On site, a dealer must be able to take the wrist off a welding robot's forearm tube. Design the fitting between the two.

Datum: the wrist housing's side face, heights into the tube.
- Housing: Ø42 bore; eight M4 threads on Ø54, from 40.5° every 45°; a Ø3 dowel at 18° on the same circle, standing 5.5 mm out
- Tube: Ø87 outside, Ø79 bore for 32 mm, 4 mm wall; its end meets the housing's face
- The housing is joined first, on the bench; the tube then slides over and is secured from outside
- A harness plug, 16 × 6 mm in section, passes through
- Bending: about 80 N m, from the wrist drive's 70 N m peak and 15 kg at 52 mm
- Twist: about 90 N m, from the next wrist drive's 70 N m peak and 15 kg at 114 mm
- Yearly need: 500

The tube must come off again, so glue is out and screws through its wall hold it. I turn a cup from 6061-T6, Ø78.96 and 31 mm long, which slides into the bore with 0.02 mm all round.

Eight countersunk M4 screws enter from outside, in rows 13 and 24 mm from the face. The sleeve's wall is 6.5 mm thick, because the tube's own 4 mm is too thin to tap. The 10 mm screws hold in about 6.2 mm of it, one and a half diameters. At 90 N m each screw takes 90 / (0.0395 × 8) = 285 N sideways.

The 8 mm floor bolts to the housing with eight M4 cap screws, and the dowel fixes its angle. The Ø41.92 spigot keeps 0.08 mm of play, so it doesn't fight the dowel. A Ø66 inside leaves 2.5 mm beside the screw heads, and a Ø30 hole passes the plug.

The model, in CadQuery:

```python
"""Forearm head."""

import cadquery as cq

WRIST_LIFT = -16.5
WRIST_SWING = -64.5
WRIST_FLANGE_HUB = 42
WRIST_DOWEL_CIRCLE = 54
SLIP = 0.04
LEAD_IN = 0.5
PILOT_PLAY = 0.08  # of a pilot that has a dowel beside it, for the scatter of the distance between them
PILOT_H = 3
WRIST_CLOCK = (-WRIST_LIFT % 45 + -WRIST_SWING % 45) / 2
CLEARANCE = {3: 3.4, 4: 4.5, 5: 5.5, 6: 6.6, 8: 9, 10: 11}

FOREARM_D = 87
FOREARM_SEAT = 79
FOREARM_SEAT_DEPTH = 32
SLEEVE_DOWEL = 3
SLEEVE_WAY = 30
SLEEVE_SCREWS = 8
SLEEVE_T, SLEEVE_BORE, SLEEVE_SCREW = 8, 66, 4
SLEEVE_CROSS_Z, SLEEVE_CROSS_SCREW = (13, 24), 4

top = FOREARM_SEAT_DEPTH - 1
way = SLEEVE_WAY
pilot = WRIST_FLANGE_HUB - PILOT_PLAY

body = (
    cq.Workplane("XY")
    .circle((FOREARM_SEAT - SLIP) / 2)
    .extrude(top)
    .faces("<Z").edges().chamfer(LEAD_IN)
    .faces(">Z").edges().chamfer(1)
    .union(cq.Workplane("XY").circle(pilot / 2).extrude(-PILOT_H))
    .cut(cq.Workplane("XY", origin=(0, 0, SLEEVE_T)).circle(SLEEVE_BORE / 2).extrude(top))
    .cut(cq.Workplane("XY", origin=(0, 0, -PILOT_H - 1)).circle(way / 2).extrude(top))
)
body = body.faces("<Z").edges().chamfer(LEAD_IN)
body = body.faces(">Z").edges(cq.selectors.RadiusNthSelector(0)).chamfer(LEAD_IN)
body = body.edges(
    cq.selectors.BoxSelector(
        (-way / 2 - 1, -way / 2 - 1, SLEEVE_T - 1),
        (way / 2 + 1, way / 2 + 1, SLEEVE_T + 1),
        boundingbox=True,
    )
).chamfer(1)

screw_holes = (
    cq.Workplane("XY")
    .polarArray(WRIST_DOWEL_CIRCLE / 2, WRIST_CLOCK + 180 / SLEEVE_SCREWS, 360, SLEEVE_SCREWS)
    .circle(CLEARANCE[SLEEVE_SCREW] / 2)
    .extrude(SLEEVE_T)
)

# Arm foot and forearm head are clocked by one of the branch's two dowel holes.
dowel_hole = (
    cq.Workplane("XY")
    .center(WRIST_DOWEL_CIRCLE / 2, 0)
    .circle(SLEEVE_DOWEL / 2)
    .extrude(SLEEVE_T)
    .rotate((0, 0, 0), (0, 0, 1), WRIST_CLOCK)
)

body = body.cut(screw_holes).cut(dowel_hole)

# Two rows of screws, measured from the wrist's face.
for plane in ("XZ", "YZ"):
    body = body.cut(
        cq.Workplane(plane)
        .pushPoints([(0, z) for z in SLEEVE_CROSS_Z])
        .circle(SLEEVE_CROSS_SCREW / 2)
        .extrude(FOREARM_D / 2, both=True)
    )

result = body
```
